- With the cover off, a technician pulls this to free a robot joint's brake by hand.
- It goes on the brake pin's M3 stem. Datum: top face of the circuit board that the stem passes through, by a 5 mm hole.
- With the brake released, the stem's thread runs from 3.4 to 8.4 mm above the board. When the brake drops, the stem sinks by 2.8 mm.
- A sheet bracket beside the stem has its top at 19.9 mm. Fingers need the grip above it in both positions.
- The closed cover's ceiling is at 38.8 mm.
- The pin must drop within about 6 ms under a small spring, and weighs 2.3 g itself. Wanted here: at most 2.5 g.
- 6,000 a year.

Mass decides the material. Everything on the pin has to fall with it, so I turn the knob from 6061: about 0.72 cm³, or 2 g. In steel it would be nearly 6 g and slow the brake.

It is 28 mm long. A thin stalk, 5 mm across, rises past the bracket and carries a grip 8 mm across and 7 mm high. With the brake on, the grip's underside is still 1.7 mm above the bracket; with it released, the top stays 7 mm below the cover.

The M3 thread is 5 mm deep, the full length of the stem's thread, and leaves 1 mm of wall in the stalk. The foot then sits 3.4 mm above the board and sinks to 0.6 mm, so it never lands on the board and holds the pin up. The grip's top edge has a 1 mm chamfer for the fingers. The whole part comes off a bar lathe in one go.

The model, in CadQuery:

```python
"""Large release knob. z = 0 is its foot, 3.4 mm above the board's top face with the brake released; +z points to the grip."""

import cadquery as cq

PITCH = {3: 0.5}
KNOB = 28  # length of the release knob, which stands above the cable bracket
KNOB_THREAD = 5
KNOB_R = 4
KNOB_GRIP = 7
KNOB_STALK = 2.5


def tap(body, face, m, depth):
    """Blind threads; the core hole goes three pitches deeper."""
    return body.faces(face).workplane().cboreHole(m - PITCH[m], m, depth, depth + 3 * PITCH[m])


def make_release_knob():
    stalk = cq.Workplane("XY").circle(KNOB_STALK).extrude(KNOB - KNOB_GRIP).edges("<Z").chamfer(0.3)
    grip = (
        cq.Workplane("XY", origin=(0, 0, KNOB - KNOB_GRIP))
        .circle(KNOB_R)
        .extrude(KNOB_GRIP)
        .edges("<Z")
        .chamfer(0.3)
        .edges(">Z")
        .chamfer(1)
    )
    return tap(stalk.union(grip), "<Z", 3, KNOB_THREAD)


result = make_release_knob()
```
